Design the post between a robot's tool disc and the crossbeam that carries two small air grippers. The disc's underside and the beam's top face are parallel and 70 mm apart, on one axis. The disc has a 12 mm centre bore and four M5 clearance holes on a 25 mm circle, and its screws come down from above. The beam is 50 mm wide and 16 mm thick, with four M5 threads on a 47 mm circle. The disc's four holes and the beam's four threads all stand at 45 degrees to the beam's length. About 3 kg hangs below, parts included, with its centre 85 mm under the beam's top. Allow 3 g sideways. Keep clear of the six M8 screw heads under the disc, 13 mm across on a 100 mm circle; two of them lie over the beam, and a key reaches those through 15 mm holes in it. Machine-shop air with coolant mist. 200 a year.

Everything is round and on one axis, so I turn it from 6061-T6 bar and anodise it. The load is light: 3 kg at 3 g, 155 mm below the disc, makes about 14 N m, which on a 35 mm post is 3 MPa.

So the screws set the diameters. The 25 mm circle of M5 threads needs a 35 mm post to keep 2.5 mm of metal outside each thread. The threads take 10 mm of screw, two diameters, as aluminium wants. A spigot 4 mm long fits the disc's 12 mm bore and centres the post.

At the bottom a foot 58 mm across and 5 mm thick takes the 47 mm circle. An M5 head of 8.5 mm then clears the post by 1.75 mm and stays within the foot's edge. The foot also ends 14 mm short of the M8 heads above, so a key has a clear way to them.

The model, in build123d:

```python
"""Gripper stem."""

import math
from collections import namedtuple
from build123d import *

BREAK = 0.5  # chamfer on turned edges
DRILLED = 14  # a smaller hole in a turned piece is left as drilled or reamed
PLAY = {50: 0.04, 100: 0.06, 190: 0.11, 315: 0.14}  # up to this diameter, a pilot is so much under its seat
PITCH = {3: 0.5, 4: 0.7, 5: 0.8, 6: 1, 8: 1.25, 10: 1.5, 12: 1.75, 16: 2}
CLEARANCE = {3: 3.4, 4: 4.5, 5: 5.5, 6: 6.6, 8: 9, 10: 11, 12: 13.5, 16: 17.5}
COUNTERBORE = {4: 8, 5: 10, 6: 11, 8: 14, 10: 18}
STEM, STEM_LENGTH, STEM_FOOT, STEM_SPIGOT = 35, 70, (58, 5), (12, 4)
STEM_TOP_RING, STEM_FOOT_RING = (25, 4, 5), (47, 4, 5)
UP, DOWN = Location(), Rot(180, 0, 0)
Hole = namedtuple("Hole", "place d depth through thread thread_depth reamed sink point", defaults=(False, 0, 0, False, None, 140))


def polar(radius, angle):
    return radius * math.cos(math.radians(angle)), radius * math.sin(math.radians(angle))


def pilot(seat):
    return seat - next(play for size, play in PLAY.items() if seat <= size)


def spots(frame, points, z=0, way=UP):
    return [frame * Pos(x, y, z) * way for x, y in points]


def ring(frame, pattern, z=0, way=UP, start=None):
    """The places of a screw ring, which begins half a step from the x axis."""
    pcd, count = pattern[:2]
    first = 180 / count if start is None else start
    return spots(frame, [polar(pcd / 2, first + 360 * k / count) for k in range(count)], z, way)


def tapped(places, m, engaged, through=False):
    core = round(m - PITCH[m], 1)
    if through:
        return [Hole(p, core, engaged, True, m, engaged) for p in places]
    thread = math.ceil(engaged + 1.5 * PITCH[m])
    return [Hole(p, core, thread + math.ceil(1.6 * PITCH[m]), False, m, thread) for p in places]


def clear(places, m, depth, sunk=0):
    return [Hole(p, CLEARANCE[m], depth, True, sink=(COUNTERBORE[m], sunk) if sunk else None) for p in places]


def steps(start, rows, edge=BREAK, inside=False):
    """A turned surface as (diameter, z) points, from rows of (diameter, z where it ends), with its outer edges broken.

    A row with a third size is a cone that ends at that diameter."""
    way, points = (-1 if inside else 1), []
    for k, (d, end, *cone) in enumerate(rows):
        begin = rows[k - 1][1] if k else start
        drops = [min(2 * edge, way * (d - rows[i][0]) * (d > DRILLED or not inside)) if 0 <= i < len(rows) else 2 * edge for i in (k - 1, k + 1)]
        if cone:
            points.append((cone[0], end))
            continue
        points += [(d - way * drops[0], begin), (d, begin + edge)] if d and drops[0] > 0 else [(d, begin)]
        points += [(d, end - edge), (d - way * drops[1], end)] if d and drops[1] > 0 else [(d, end)]
    return points


def revolved(profile, frame=UP, mode=Mode.ADD, blend=0, hollow=False):
    """Revolves (diameter, z) points about the frame's z axis; blend rounds the corners of a cast profile, except a hollow's mouth."""
    with BuildSketch(Plane.XZ) as section:
        add(outline([(d / 2, z) for d, z in profile], blend, keep=lambda p: p.X == 0 or (hollow or mode is Mode.SUBTRACT) and p.Y == profile[0][1]))
    return add(frame * revolve(section.sketch, Axis.Z, mode=Mode.PRIVATE), mode=mode)


def outline(points, radius=0, keep=lambda p: False):
    """A face from corner points, each corner rounded as far as its sides allow."""
    points = [Vector(p) for p, before in zip(points, points[-1:] + points[:-1]) if math.dist(p, before) > 1e-6]
    if sum(a.cross(b).Z for a, b in zip(points, points[1:] + points[:1])) < 0:
        points.reverse()
    turns = []
    for before, here, after in zip(points[-1:] + points[:-1], points, points[1:] + points[:1]):
        a, b = before - here, after - here
        half = math.acos(max(-1, min(1, a.normalized().dot(b.normalized())))) / 2
        if not radius or keep(here) or half > 1.5:
            turns.append([here])
            continue
        reach = min(radius / math.tan(half), 0.45 * a.length, 0.45 * b.length)
        crown = (a.normalized() + b.normalized()).normalized() * reach * (1 - math.sin(half)) / math.cos(half)
        turns.append([here + a.normalized() * reach, here + crown, here + b.normalized() * reach])
    arcs = [Edge.make_three_point_arc(*t) for t in turns if len(t) == 3]
    sides = [Edge.make_line(t[-1], u[0]) for t, u in zip(turns, turns[1:] + turns[:1])]
    face = Face(Wire(sides + arcs))
    return face if face.normal_at().Z > 0 else -face


def turned(shape, frame=UP):
    start, outside, inside = shape
    return revolved(steps(start, outside) + steps(start, inside, inside=True)[::-1], frame)


def drill(holes):
    tools = []
    for h in holes:
        mouth = h.sink[0] if h.sink else h.thread or h.d
        profile = [(0, 0.5), (mouth, 0.5)]
        if h.sink:
            profile += [(mouth, -h.sink[1]), (h.d, -h.sink[1])]
        if h.through:
            profile += [(h.thread or h.d, -h.depth - 0.5), (0, -h.depth - 0.5)]
        else:
            profile += [(h.thread, -h.thread_depth), (h.d, -h.thread_depth)] if h.thread else []
            profile += [(h.d, -h.depth), (0, -h.depth - h.d / 2 / math.tan(math.radians(h.point / 2)))]
        tools.append(h.place * revolved(profile, mode=Mode.PRIVATE))
    add(tools, mode=Mode.SUBTRACT)


STEM_SHAPE = (0, [STEM_FOOT, (STEM, STEM_LENGTH), (pilot(STEM_SPIGOT[0]), STEM_LENGTH + STEM_SPIGOT[1])], [(0, STEM_LENGTH + STEM_SPIGOT[1])])
STEM_HOLES = tapped(ring(UP, STEM_TOP_RING, STEM_LENGTH), 5, 10) + clear(ring(UP, STEM_FOOT_RING, 0, DOWN), 5, STEM_FOOT[1])
shape = STEM_SHAPE
holes = STEM_HOLES

with BuildPart() as piece:
    turned(shape)
    if holes:
        drill(holes)

result = piece.part
```
